- Closes the back of a floor-cleaning dock's tower, which holds mains parts and a 650 W blower, and carries the rear water tank.
- Datum: middle of the dock's front edge on the floor; y to the rear, z up.
- Front shell: meets this part at y = 120, x ±174.8. Its four screw bosses end at y = 126, at (x, z) = (±146, 50) and (±126, 241).
- Base: top at z 24, plan 350 wide and 238 deep; screws come up at x ±120, y 228, and a water sensor's lead through an 8 mm hole at (40, 124).
- Tank: stands at z 254, up to 60 N; pipes at (146, 139) and (-146, 219) need 10 mm holes, a level switch at (-30, 179) 8 mm. Its sprue leaves a scar under it at (0, 179).
- C14 inlet at x -100, z 70: cut-out 27.5 x 32, panel 3 mm thick, snapped in from behind.
- Inside, parts reach y 207 below z 120, and y 232 above.
- Spare mains cord must stow within the dock's depth, with the dock against a wall. The cord has an angled plug. The blower's air must get out.
- Drips are possible. 60,000 a year.

Mains parts and a hot blower sit behind this wall, so I mould it in flame-retardant ABS, 2.5 mm thick. The space inside is shallower below z 120, and that is where the cord can go: a niche across the full width, from z 36 to 118 and about 24 mm deep. The inlet sits in it, so the plug is recessed too. A 0.5 mm pad brings the wall there to the 3 mm that the inlet's barbs need.

Beside the inlet, 21 slots of 3 x 50 mm let out the air, about 31 cm² in all. They are too narrow for a finger.

The niche's draft makes its roof fall about 2 mm toward the inlet's wall, so water that runs down the tower's back can creep along it, and would reach the inlet and the slots. A rib on that wall catches it above both. The rib is 1.5 mm thick and 6 mm proud, and runs from x -130 to 130. Its top falls from z 113 in the middle to z 108 at the ends, where the water runs down the wall between the vents or inlet and the screw wells.

The bosses lie far forward. Four wells, 11 mm wide at the mouth, run in to y 128, so short screws reach them and a driver can follow. Two lugs on the floor take the base's screws.

The mould draws to the rear. The tank's holes in the deck and the screw holes in the floor lie across that draw and need a slide each. Outside, deck and floor have no draft along the 118 mm of the draw, so each slide must form the whole face, not only its holes.

CAD program (CadQuery, mm):

```python
"""Rear shell."""

import math
import cadquery as cq

DRAFT = 0.6
WALL = 2
ROOT_R = 0.6                                     # at the roots of ribs and bosses; between walls, inside corners have half the wall
PILOT = 2.3
CLEAR = 3.1
SIDES = (1, -1)                                  # +x and -x
DOCK_X = 175
DOCK_DEPTH = 238
CORNER_R = 17
DOCK_WALL = 2.5
PLINTH = 24
TANK_DECK = 254
SEAM = 120
NICHE_Y, NICHE_Z = 214, (36, 118)
TANK_YS = (59, 179)
MOUNT_Y = 126
PORT_X = 146
PORT_Y = 40
TRAY_SENSOR_X = 40
FLOAT_XS = (-143, -30)
SHELL_SCREWS = [(s * x, z) for s in SIDES for x, z in ((146, 50), (126, 241))]
BASE_SCREWS = [(s * 120, y) for s in SIDES for y in (110.5, 228)]
INLET = (-100, 70)
INLET_CUT = (27.5, 32)
INLET_PANEL = 3
DRIP_RIB = ((-130, 108), (0, 113), (130, 108))   # its top, as (x, z)
DRIP_RIB_T = 1.5
DRIP_RIB_H = 6

FLOATS = list(zip(FLOAT_XS, TANK_YS))
PORTS = ((PORT_X, TANK_YS[0] + PORT_Y), (PORT_X, TANK_YS[1] - PORT_Y), (-PORT_X, TANK_YS[1] + PORT_Y))


def cones(workplane, places, d, length, draft=DRAFT):
    """Round solids along the workplane's normal, narrower by the draft toward their end."""
    cone = cq.Solid.makeCone(d / 2, d / 2 - length * math.tan(math.radians(draft)), length)
    return workplane.pushPoints(places).eachpoint(lambda loc: cone.moved(loc), True)


def rear_shell_block(inset=0.0):
    x = DOCK_X - 0.2 - inset
    y = DOCK_DEPTH - 0.3 - inset
    return (
        cq.Workplane("XY", origin=(0, 0, PLINTH))
        .polyline([(x, SEAM), (x - 1.1, y), (1.1 - x, y), (-x, SEAM)])
        .close()
        .extrude(TANK_DECK - PLINTH)
        .edges("|Z and >Y")
        .fillet(CORNER_R - inset)
    )


def niche(t):
    return (
        cq.Workplane("YZ", origin=(-180, 0, 0))
        .polyline([
            (NICHE_Y - t, NICHE_Z[0] + 1 - t),
            (DOCK_DEPTH + 1, NICHE_Z[0] - 1 - t),
            (DOCK_DEPTH + 1, NICHE_Z[1] + 1 + t),
            (NICHE_Y - t, NICHE_Z[1] - 1 + t),
        ])
        .close()
        .extrude(360)
    )


# the room inside the shell: its floor and roof lean for the core
lean = (DOCK_DEPTH - SEAM) * math.tan(math.radians(0.55))
side = (
    cq.Workplane("YZ", origin=(-DOCK_X, 0, 0))
    .polyline([
        (SEAM, PLINTH + 2.3),
        (DOCK_DEPTH, PLINTH + 2.3 + lean),
        (DOCK_DEPTH, TANK_DECK - 2.3 - lean),
        (SEAM, TANK_DECK - 2.3),
    ])
    .close()
    .extrude(2 * DOCK_X)
)
room = rear_shell_block(DOCK_WALL).intersect(side).cut(niche(DOCK_WALL))
body = rear_shell_block().cut(room)

# inside corners of the room, in front of the niche's wall and behind it
front = body.edges(
    cq.selectors.BoxSelector((-DOCK_X + 2, SEAM + 1, PLINTH + 1), (DOCK_X - 2, NICHE_Y, TANK_DECK - 1))
).edges("not |X")
rear = body.edges(
    cq.selectors.BoxSelector((-DOCK_X + 2, NICHE_Y, PLINTH + 1), (DOCK_X - 2, DOCK_DEPTH - 2, TANK_DECK - 1))
).edges("not |Z")
body = body.newObject(front.vals() + rear.vals()).fillet(DOCK_WALL / 2)

# the cord is wound in here
body = body.cut(niche(0).edges("|X and <Y").fillet(DOCK_WALL / 2))

# from here on: screw wells, vents, mains inlet, the tank's ports
for places, face in ((SHELL_SCREWS[0::2], NICHE_Y), (SHELL_SCREWS[1::2], DOCK_DEPTH - 0.3)):
    body = body.union(cones(cq.Workplane("XZ", origin=(0, face - 1, 0)), places, 15, face - 1 - MOUNT_Y))
    body = (
        body.edges("%CIRCLE")
        .filter(lambda e: abs(e.Center().y - (face - DOCK_WALL)) < 0.01 and e.radius() > 7)
        .fillet(ROOT_R)
    )
    body = body.cut(cones(cq.Workplane("XZ", origin=(0, face, 0)), places, 11, face - MOUNT_Y - WALL))
body = body.cut(
    cq.Workplane("XZ", origin=(0, MOUNT_Y, 0)).pushPoints(SHELL_SCREWS).circle(CLEAR / 2).extrude(-WALL)
)

inlet_pad = (
    cq.Workplane("XZ", origin=(INLET[0], NICHE_Y - DOCK_WALL, INLET[1]))
    .rect(INLET_CUT[0] + 8, INLET_CUT[1] + 8)
    .extrude(INLET_PANEL - DOCK_WALL)
    .edges("|Y")
    .fillet(3)
)
inlet_cut = (
    cq.Workplane("XZ", origin=(INLET[0], NICHE_Y, INLET[1]))
    .rect(*INLET_CUT)
    .extrude(INLET_PANEL)
    .edges("|Y")
    .fillet(1)
)
vents = (
    cq.Workplane("XZ", origin=(40, NICHE_Y, 80))
    .rarray(8, 1, 21, 1)
    .rect(3, 50)
    .extrude(INLET_PANEL)
    .edges("|Y")
    .fillet(1.4)
)
body = body.union(inlet_pad).cut(inlet_cut).cut(vents)

# a rib leads drips from the niche's roof past inlet and vents
(x0, z0), (_, z1), _ = DRIP_RIB
half_rib = (
    cq.Workplane("XZ", origin=(0, NICHE_Y, 0))
    .polyline([(x0, z0), (-x0, 2 * z1 - z0), (-x0, 2 * z1 - z0 - DRIP_RIB_T), (x0, z0 - DRIP_RIB_T)])
    .close()
    .extrude(-DRIP_RIB_H, taper=DRAFT)
    .cut(cq.Workplane("YZ").rect(600, 600).extrude(200))
)
body = body.union(half_rib.union(half_rib.mirror("YZ")))

# lugs on the shell's floor that take the base's screws
for x, y in BASE_SCREWS[1::2]:
    far = DOCK_DEPTH - WALL
    lug = (
        cq.Workplane("XZ", origin=(x, far, PLINTH + 5.5))
        .placeSketch(cq.Sketch().rect(5.7, 9).vertices().fillet(1))
        .extrude(far - (y - 4), taper=DRAFT)
    )
    body = body.union(lug)
body = body.cut(cones(cq.Workplane("XY", origin=(0, 0, PLINTH)), BASE_SCREWS[1::2], PILOT + 0.05, 8.5, 0.5))

deck = cq.Workplane("XY", origin=(0, 0, TANK_DECK))
body = body.cut(deck.pushPoints(PORTS[1:]).circle(5).extrude(-5))
body = body.cut(deck.pushPoints([FLOATS[1]]).circle(4).extrude(-5))

# for the tray sensor's lead
body = body.cut(
    cq.Workplane("XZ", origin=(TRAY_SENSOR_X, SEAM, PLINTH + 1)).rect(8, 6).extrude(-8, taper=DRAFT)
)

# room in the deck for the scar of a tank's sprue
body = body.cut(cones(cq.Workplane("YX", origin=(0, TANK_YS[1], TANK_DECK)), [(0, 0)], 12, 0.7, 45))

result = body
```
